A flat steel link, 2 mm thick with a 4.4 mm hole, must turn freely on the face of a small aluminium block while its screw is tight. This part makes that possible. The face is the datum.

An M3 button-head screw, 8 mm long with a head 5.7 mm across, clamps the part to the face. At least 4 mm of the screw must reach into the block. The link swings 20 degrees each way, slowly, and needs 0.5 mm of play in height so that it can also tilt slightly. It must not come off.

If someone knocks the machine, the link pries upward with about 80 N near the part's edge. The place is dry and gets no grease. We use 120 a year.

The screw has to clamp something other than the link, so a collar goes through the link's hole and stands on the face. It is 2.5 mm long against the link's 2, which leaves the 0.5 mm of play however tight the screw is. At 4.1 mm across it runs with 0.15 mm a side in the 4.4 mm hole.

A flange of 7 mm keeps the link on, lapping the hole's edge by 1.3 mm a side. It is 1 mm thick, and the screw's head backs it up to 5.7 mm, so only 0.65 mm overhangs where the link pries. Collar and flange together use 3.5 mm of the screw and leave 4.5 in the block.

With a 3.1 mm bore the collar's wall is only 0.5 mm, so I use steel. Stainless 303 turns cleanly, and the bush is finished and parted from bar, then tumbled so that no burr scrapes the link.

The model, in build123d:

```python
"""Pivot bush. The link turns on its collar, under its flange."""

from build123d import *

TIE_T = 2
PIVOT_PLAY = 0.5
BUSH_D, BUSH_BORE, BUSH_FLANGE_D, BUSH_FLANGE_T = 4.1, 3.1, 7, 1
BUSH_L = TIE_T + PIVOT_PLAY
UP = (Align.CENTER, Align.CENTER, Align.MIN)

with BuildPart() as bush:
    Cylinder(BUSH_D / 2, BUSH_L, align=UP)
    with Locations((0, 0, BUSH_L)):
        Cylinder(BUSH_FLANGE_D / 2, BUSH_FLANGE_T, align=UP)
    Hole(BUSH_BORE / 2)

result = bush.part
```
